A mower deck pressed from 2.5 mm steel throws its grass out through a wide cut-out in the straight rear skirt, and the cut edge is left floppy. This part stiffens it. From the middle of the skirt's lower edge, the cut-out is 318 mm wide to each side at the bottom and narrows to 276 mm at its top, 65 mm up. The skirt stays straight to 335 mm each side. Grass must leave freely, stones strike the edge, and backing against a post may push the middle of it with 200 N. Two M5 screws with nuts go through the part above the cut-out, 115 mm to each side of the middle and 9 mm behind the skirt. The deck can be welded. Ten are required per year.

Stiffness against a push from behind comes from depth in that direction. A strip 3 mm thick and 18 wide therefore stands out from the skirt edge-on. Laid flat on the skirt it would be 36 times less stiff. Taken alone over the 552 mm top run, it sees 200 × 552 / 4 = 27.6 N m on 162 mm³, or 170 MPa, and the skirt helps.

It follows the opening with four bends of 57° at a 3 mm inside radius, and ends in a short flat beyond each lower corner. Its lower face lies 1.5 mm above the cut-out's top edge, so it does not narrow the outlet. The top run has two 5.5 mm holes, 230 mm apart. The strip is laser-cut from S235, bent on a press brake and welded to the deck.

The model, in FreeCAD:

```python
"""Deck lip. The skirt's middle is at x = 0, its outer face at y = 0 and its lower edge at z = 70; the strip stands out to the rear, toward -y."""

import math

import FreeCAD as App
import Part
from FreeCAD import Vector

Z = Vector(0, 0, 1)
CLEAR = {3: 3.4, 4: 4.5, 5: 5.5, 6: 6.6, 8: 9, 10: 11, 12: 13.5}
SHEET = 3
SPINDLE_X = 335
SKIRT_Z = 70
NOTCH = (318, 276, 135)  # half widths below and above, z of its top edge
LIP_W = 18
LIP_SCREWS = (-115, 115)


def holes(shape, d, points, way, length):
    return shape.cut([Part.makeCylinder(d / 2, length, Vector(*p), way) for p in points])


def left(u):
    """The direction square to u in the XZ plane, to its left."""
    return Vector(-u.z, 0, u.x)


def side(points, radius, d):
    """The edges of the line through points, its corners rounded with radius, set off to the left by d."""
    edges = []
    last = points[0] + left((points[1] - points[0]).normalize()) * d
    for before, p, after in zip(points, points[1:], points[2:]):
        u = (p - before).normalize()
        v = (after - p).normalize()
        half = u.getAngle(v) / 2
        tangent = radius * math.tan(half)
        start = p - u * tangent + left(u) * d
        middle = p + (v - u).normalize() * (radius / math.cos(half) - radius) + left((u + v).normalize()) * d
        end = p + v * tangent + left(v) * d
        edges.append(Part.LineSegment(last, start).toShape())
        edges.append(Part.Arc(start, middle, end).toShape())
        last = end
    end = points[-1] + left((points[-1] - points[-2]).normalize()) * d
    edges.append(Part.LineSegment(last, end).toShape())
    return edges


def strip(points, t, r):
    """The section of bent sheet: its middle line through points, with inside radius r."""
    points = [Vector(x, 0, z) for x, z in points]
    upper = side(points, r + t / 2, t / 2)
    lower = side(points, r + t / 2, -t / 2)
    first = Part.makeLine(lower[0].Vertexes[0].Point, upper[0].Vertexes[0].Point)
    last = Part.makeLine(upper[-1].Vertexes[-1].Point, lower[-1].Vertexes[-1].Point)
    return Part.Face(Part.Wire([first] + upper + [last] + lower[::-1]))


LIP_LINE = [(-SPINDLE_X - 8, SKIRT_Z + 3), (-NOTCH[0] - 2, SKIRT_Z + 3), (-NOTCH[1] - 2, NOTCH[2] + 3), (NOTCH[1] + 2, NOTCH[2] + 3), (NOTCH[0] + 2, SKIRT_Z + 3), (SPINDLE_X + 8, SKIRT_Z + 3)]

lip = strip(LIP_LINE, SHEET, SHEET).extrude(Vector(0, -LIP_W, 0))
lip = holes(lip, CLEAR[5], [(x, -LIP_W / 2, LIP_LINE[2][1] - SHEET) for x in LIP_SCREWS], Z, 2 * SHEET)

result = lip
Part.show(result)
```
